Job: join a small motor to a gear unit, in line, round their shaft coupling. The motor hangs below the gear unit and weighs 1.6 kg; peak torque is 0.24 N·m.

All distances are from the gear unit's end face. That face has a spigot 27.96 mm across and 2 mm high, and takes four M4 screws on a 36 mm circle. The coupling is 25 mm across. Its hubs' set screws, with 2 mm keys, sit at 22.5 and 45.5 mm and must be checked without dismantling.

The motor's shaft is 32 mm long, and its end must come to 40 mm. The motor has an 80 mm square flange, a spigot 72.96 mm across and 2 mm high, and four clearance holes for M5 on a 94 mm circle.

It is used indoors and seen by visitors. Two are needed a year.

The shaft settles the length: 40 + 32 = 72 mm. Both ends need true centring, so the bell is turned from 6061, its motor flange then milled to an 80 mm square to match the motor. It is tumbled and painted, with the 28 mm hole, the 73 mm recess, both end faces and the threads masked: paint would fill the 0.04 mm of play at the spigots.

The body is a tube 54 mm outside and 45 mm inside. The bore is set by the four M4 heads, which sit inside on a 6 mm base and reach out to 43 mm; the coupling turns beyond them with 10 mm of room all round. A 28 mm hole in the base fits the gear unit's spigot.

At the other end a 73 mm recess, 2.5 mm deep, takes the motor's 2 mm spigot. The 10 mm flange has four M5 threads. Two 6 mm holes in the tube's side, at 22.5 and 45.5 mm, let a key reach the set screws. The 16 N weight and small torque hardly load it.

The model, in CadQuery:

```python
"""Motor bell."""

import math
import cadquery as cq

CLEAR = {3: 3.4, 4: 4.5, 5: 5.5, 6: 6.6, 8: 9}  # ISO 273 medium
LEAD_IN = 0.5
JACK = dict(half=35)
WORM = dict(half=70, end_l=12)
END_COVER = dict(t=6, pilot=28, circle=36)
BELL = dict(d=54, bore=45, base=6, flange=10, recess=2.5, window=6, root=3)
MEDIUM_FLANGE = dict(side=80, d=107, circle=94, screw=5, spigot=73)  # 80 mm motor frame
COUPLING = dict(hub=11, gap=12)
COUPLING_Z = WORM["half"] - WORM["end_l"] - JACK["half"]  # from the gear housing, under its 6 mm end cover, to the shoulder that the gear shaft's hub seats on
CROSS_MOTOR = dict(flange=MEDIUM_FLANGE, shaft_l=32)


def diagonals(circle):
    """Four holes on a bolt circle, at 45 degrees."""
    half = round(circle / 2 * math.sin(math.radians(45)), 2)
    return [(x, y) for x in (-half, half) for y in (-half, half)]


def turned(profile):
    """A solid of revolution about z through (radius, z) corners."""
    return cq.Workplane("XZ").polyline(profile).close().revolve(360, (0, 0), (0, 1))


BELL_WINDOWS = [COUPLING_Z - END_COVER["t"] + COUPLING["hub"] / 2 + k * (COUPLING["hub"] + COUPLING["gap"]) for k in range(2)]


def bell_length(m):
    """The motor's shaft ends flush with its hub."""
    return COUPLING_Z - END_COVER["t"] + COUPLING["hub"] + COUPLING["gap"] + m["shaft_l"]


def bell_profile(m):
    e, top = LEAD_IN, bell_length(m)
    outer, bore, base, root = BELL["d"] / 2, BELL["bore"] / 2, BELL["base"], BELL["root"]
    pilot, rim, recess = END_COVER["pilot"] / 2, m["flange"]["d"] / 2, m["flange"]["spigot"] / 2
    under, floor = top - BELL["flange"], top - BELL["recess"]
    return [(pilot, e), (pilot + e, 0), (outer - e, 0), (outer, e), (outer, under - root), (outer + root, under),
            (rim, under), (rim, top), (recess + e, top), (recess, top - e), (recess, floor),
            (bore, floor), (bore, base), (pilot, base)]


m = CROSS_MOTOR

flange, top = m["flange"], bell_length(m)
result = (
    turned(bell_profile(m))
    .intersect(cq.Workplane("XY").box(flange["side"], flange["side"], top, centered=(True, True, False)))
    .copyWorkplane(cq.Workplane("XY", origin=(0, 0, BELL["base"])))
    .pushPoints(diagonals(END_COVER["circle"]))
    .hole(CLEAR[4], BELL["base"])
    .copyWorkplane(cq.Workplane("XY", origin=(0, 0, top)))
    .pushPoints(diagonals(flange["circle"]))
    .hole(flange["screw"], BELL["flange"])
    .copyWorkplane(cq.Workplane("XZ", origin=(0, BELL["d"] / 2, 0)))
    .pushPoints([(0, z) for z in BELL_WINDOWS])  # for checking the hubs' set screws
    .circle(BELL["window"] / 2)
    .cutBlind(BELL["d"] / 4)
)
```
